- Ties two upright posts of a transport robot's frame together, near their tops, and carries two bolted parts.
- Datum: centre of the first post, on the plane of the posts' outer faces. Both posts are 20 mm square; the second is at x = 122.
- A suspension plate lies on top, held by two M6 screws at x = 0 and 22.
- A skirt bracket also lies on top, held by two M6 screws at x = 52 and 96.
- All four screws stand on one line, 10 mm outside the posts' faces.
- When the wheel hits its upper stop, the suspension plate pulls up with 530 N.
- Dry indoor use; the frame is painted.
- 240 a year.

The rail has to meet two post faces and offer four threads in one line, so a plain bar does it. I saw it from 20 mm square S235, which welds to the posts.

The length is 142 mm: 122 between post centres plus half a post at each end, so both post faces are fully covered for the weld. With the bar 20 mm wide, the screw line falls on its middle, 10 mm from either edge. The M6 threads go right through and have 20 mm of depth.

Strength is no issue. The farther suspension screw is 12 mm past the post's edge, so 530 N there gives 6.4 N m. Across a threaded hole the section modulus is 14 x 20² / 6 = 933 mm³, which makes 7 MPa. The threads are cut in the welded frame, so that weld distortion doesn't move them.

CAD program (FreeCAD, mm):

```python
"""Side rail. Origin: the middle of the bar, which is at x = 61 from the brief's datum and 10 outside the posts' faces.

The posts' and screws' x values count from the robot's middle, where the first post is at 120; RAIL_TAPS count from the origin.
"""

import FreeCAD as App
import Part
from FreeCAD import Vector

SIDE_SCREW_X = 194
POST = 20
MAIN_POST_X = 120
END_POST_X = 242
RAIL_X, RAIL_L = (MAIN_POST_X + END_POST_X) / 2, END_POST_X - MAIN_POST_X + POST
BRACKET_PITCH = 44
TOP_PLATE_SCREWS = (120, 142)
BRACKET_SCREW_XS = [SIDE_SCREW_X + end * BRACKET_PITCH / 2 for end in (-1, 1)]
RAIL_TAPS = [(x - RAIL_X, 0) for x in (*TOP_PLATE_SCREWS, *BRACKET_SCREW_XS)]

rail = Part.makeBox(RAIL_L, POST, POST, Vector(-RAIL_L / 2, -POST / 2, -POST / 2))
for x, y in RAIL_TAPS:
    rail = rail.cut(Part.makeCylinder(6 / 2, POST + 2, Vector(x, y, -POST / 2 - 1)))  # M6

result = rail
Part.show(result)
```
